Current enters a breaker pole through this part: it takes it from the clamped supply conductor and passes it to a trip coil. Positions in mm: x from the pole's left face, u forward from the rail floor, z up from the underside.

- A terminal screw at x 13.5, z 6 presses its 5.4 mm tip backward onto the part at u 23.3, with 3.3 kN. The conductor, up to 9 mm across, is clamped directly behind.
- The clamp's steel cage surrounds both. Inside it is 9.6 wide and 11.6 deep with 1 mm corner radii, and 9.6 of the depth must stay free for the conductor.
- The coil's 2.8 mm round wire comes down vertically and ends at x 11.5, u 26.6, z 16, where it is joined on end.
- The case floor is at z 1.5.
- 40 A continuous; the heat should be negligible.
- 180,000 needed yearly.

The part has to carry 40 A round one corner and be squeezed between screw and conductor. A bent copper strip does both.

The cage is 11.6 mm deep inside and the conductor needs 9.6 mm, so the strip can be 2 mm thick. It is 7.6 mm wide, which fits on the flat between the cage's 1 mm corner radii; a wider strip would ride up on them.

That gives 15.2 mm² of copper. Over the 13 mm or so from screw to coil it has about 15 microohm, so 40 A makes some 0.02 W.

The screw's thrust goes straight through the strip into the conductor and does not bend it.

At the top the strip turns forward with an inside radius of 2 mm, equal to its thickness, so that the copper does not crack. This foot has its upper face at z 16 and gives the coil wire a seat to be brazed to.

It is stamped in a progressive die and silver plated, which keeps the contact with the conductor good.

CAD program (CadQuery, mm):

```python
"""Lower tongue."""

import cadquery as cq

PITCH = 27
SEAM = PITCH / 2
TONGUE_U, TONGUE_T, TONGUE_W = 22.3, 2, 7.6
LOWER_TONGUE = [(TONGUE_U, 1.7), (TONGUE_U, 15), (28.7, 15)]
SIDE = cq.Plane(origin=(SEAM + TONGUE_W / 2, 0, 0), xDir=(0, -1, 0), normal=(-1, 0, 0))  # (u, z), drawn along x

(u, bottom), (_, top), (end, _) = LOWER_TONGUE
inner, outer = TONGUE_T, 2 * TONGUE_T  # bend radii

# The edge view of a bent strip.
tongue = (
    cq.Workplane(SIDE)
    .moveTo(u - TONGUE_T / 2, bottom)
    .lineTo(u - TONGUE_T / 2, top + TONGUE_T / 2 - outer)
    .tangentArcPoint((outer, outer), relative=True)
    .lineTo(end, top + TONGUE_T / 2)
    .lineTo(end, top - TONGUE_T / 2)
    .lineTo(u + TONGUE_T / 2 + inner, top - TONGUE_T / 2)
    .tangentArcPoint((-inner, -inner), relative=True)
    .lineTo(u + TONGUE_T / 2, bottom)
    .close()
    .extrude(TONGUE_W)
)

result = tongue
```
